Three of these go into each rope cutter, 300,000 a year, to fix hardened blade tangs in pressed handles. Take the outer face of the first handle wall as datum. Below it come a 2 mm wall, a 4.8 mm slot holding a 4.5 mm tang, and a second 2 mm wall, 8.8 mm in all. The holes are in line and 4.1 mm in diameter.

The joint must have no play, because any looseness is magnified at the hand. The worst rivet carries 2.9 kN across its axis, from the tang to both walls.

A thumb catch sweeps over one of the heads. Its underside is 0.7 mm above the wall, hollowed to 2.0 mm over the rivet's axis and back to 0.7 mm at 2.2 mm from it. Palms and rain reach the other heads.

The rivet has to swell into its holes, so it is cold headed from 23MnB4 and left unhardened. The shank starts at 4 mm, slips in, and is upset until it fills the 4.1 mm holes through both walls and the tang.

The load passes in double shear: 2,900 / (2 × 13.2 mm²) = 110 MPa, which soft steel of this kind bears.

Both heads are low domes, 5.4 mm across and 1.15 mm high, falling to a 0.2 mm rim. The dome suits the hollow in the catch. At 2.2 mm from the axis it has dropped to about 0.55 mm, under the catch's flat at 0.7 mm. It also leaves no sharp edge for the palm. The rivet is blackened, which slows rust only while the film holds oil, so the heads that rain reaches need a wipe of oil now and then.

CAD program (CadQuery, mm):

```python
"""Rivet. As set, with the first wall's face at z = 0; with a tail, as it is before setting.

The heads are drawn 8.8 mm apart, over the slot as pressed; setting closes the slot on the tang and leaves 8.5 mm.
"""

import math

import cadquery as cq

SHEET = 2
SLOT_PLAY = 0.15  # on each side of the tang, as pressed; setting the rivets closes it
BLADE = 4.5
CATCH_T = 1.5
CATCH_GAP = 0.7
RIVET_D, RIVET_HOLE = 4, 4.1  # setting swells the shank until it fills its holes
RIVET_HEAD, RIVET_RISE, CATCH_HEAD, CATCH_RISE, HEAD_RIM = 5.4, 1.15, 6, 1.5, 0.2
STEP_D = 5
SLOT = BLADE + 2 * SLOT_PLAY
NOSE_T = SLOT + 2 * SHEET


def dome(d, rise):
    """A rivet head that stands on z = 0."""
    height = rise - HEAD_RIM
    radius = ((d / 2) ** 2 + height**2) / (2 * height)
    half = math.asin(d / 2 / radius) / 2
    return (
        cq.Workplane("XZ")
        .moveTo(0, 0)
        .lineTo(d / 2, 0)
        .lineTo(d / 2, HEAD_RIM)
        .threePointArc(
            (radius * math.sin(half), rise - radius + radius * math.cos(half)),
            (0, rise),
        )
        .close()
        .revolve(360, (0, 0, 0), (0, 1, 0))
    )


stepped = False
tail = 0

rivet = cq.Workplane("XY").circle((RIVET_D if tail else RIVET_HOLE) / 2).extrude(-NOSE_T - tail)
if stepped:
    rivet = rivet.union(cq.Workplane("XY").circle(STEP_D / 2).extrude(CATCH_GAP + CATCH_T))
    rivet = rivet.union(dome(CATCH_HEAD, CATCH_RISE).translate((0, 0, CATCH_GAP + CATCH_T)))
else:
    rivet = rivet.union(dome(RIVET_HEAD, RIVET_RISE))
if not tail:
    rivet = rivet.union(
        dome(RIVET_HEAD, RIVET_RISE).rotate((0, 0, 0), (1, 0, 0), 180).translate((0, 0, -NOSE_T))
    )

result = rivet
```
